A cart's battery has 24 lead-acid cells in two rows of twelve. Its live posts must be covered so that a dropped tool can't bridge them. Heights are from the cells' tops, positions from the battery's centre.

- Cells stand at 65.5 mm pitch, in rows at ±99.25 mm. Posts are 55 mm either side of each cell's centre, 20 mm across; their screws reach 33.4 mm up.
- Each cell's centre has a filler cap, 36 mm across and 30 mm high, which must open with the cover on.
- Steel ribs of a hatch pass 46 mm up and may sink 1 mm.
- Three M6 pillars, 37 mm high, stand at (−423, −85), (423, −85) and (423, 85). A live fuse at (−419, 45) must be covered too.
- The tray is 407 mm wide inside, with lifting eyes on its long walls.
- Acid mist; 60 a year.

The cover must insulate and stand acid, which suggests polypropylene. At 60 a year a mould wouldn't pay, so it is cut from 3 mm sheet and its two long edges are bent down hot.

Those skirts are 40 mm high and stand on the cells. The underside then clears the post screws by 3.6 mm, and the top lies 6 mm under the hatch's ribs, or 5 mm when they sink. Across the skirts it is 342 mm wide, just outside the outermost posts, so the lifting eyes stay free for hooks.

Each cell gets a 38 mm hole over its filler cap and can be topped up with the posts still covered. At both ends a tongue, 210 mm wide, runs out over the pillars, and one of them covers the fuse. The screw holes are 8.6 mm for M6, since tray, pillars and bent sheet won't line up exactly.

The part in CadQuery (millimetres):

```python
"""Post cover. Stands on the cells by its two skirts, over all posts and links, and is screwed to three pillars on the tray. Drawn upside down: z = 0 is its top, its skirts stand toward +z, and y runs opposite to the brief's."""

import cadquery as cq

CLEAR = {3: 3.4, 4: 4.5, 5: 5.5, 6: 6.6, 8: 9, 10: 11, 12: 13.5, 20: 22}  # ISO 273 clearance holes
CELL_L = 65
CELL_W = 198
FILLER_D = 36
CELLS_A_ROW, CELL_GAP = 12, 0.5
TRAY_END_T = 8
TRAY_EAR = 36
TRAY_IN_L = CELLS_A_ROW * (CELL_L + CELL_GAP)
TRAY_L = TRAY_IN_L + 2 * TRAY_END_T + 2 * TRAY_EAR
CELL_Y = (CELL_W + CELL_GAP) / 2
SHELF_L = 210
LID_T, LID_W, LID_H, LID_PLAY = 3, 342, 40, 2  # 3.6 over the post screws, 6 under the hatch's ribs
PILLAR_X = 423
PILLAR_Y = 85
PILLARS = [(-PILLAR_X, -PILLAR_Y), (PILLAR_X, -PILLAR_Y), (PILLAR_X, PILLAR_Y)]  # the fuse has the fourth corner


def folded_u(length, width, depth, thickness, radius):
    """A sheet folded to a U along x: its back on z = 0, its legs toward +z."""
    inside = (
        cq.Workplane("XY", origin=(0, 0, thickness))
        .box(length, width - 2 * thickness, depth - thickness, centered=(True, True, False))
        .edges("|X and <Z")
        .fillet(radius)
    )
    return (
        cq.Workplane("XY")
        .box(length, width, depth, centered=(True, True, False))
        .edges("|X and <Z")
        .fillet(radius + thickness)
        .cut(inside)
    )


# With a tongue over the pillars at each end, and a hole over each filler cap, by which the cell is topped up.
tongues = (
    cq.Workplane("XY")
    .box(TRAY_L, SHELF_L, LID_T, centered=(True, True, False))
    .edges("|Z")
    .fillet(10)
)
pillar_holes = (
    cq.Workplane("XY")
    .pushPoints([(x, -y) for x, y in PILLARS])
    .circle((CLEAR[6] + LID_PLAY) / 2)
    .extrude(LID_T)
)
filler_holes = (
    cq.Workplane("XY")
    .rarray(CELL_L + CELL_GAP, 2 * CELL_Y, CELLS_A_ROW, 2)
    .circle((FILLER_D + LID_PLAY) / 2)
    .extrude(LID_T)
)

lid = (
    folded_u(TRAY_IN_L, LID_W, LID_H, LID_T, LID_T)
    .union(tongues)
    .cut(pillar_holes)
    .cut(filler_holes)
)

result = lid
```
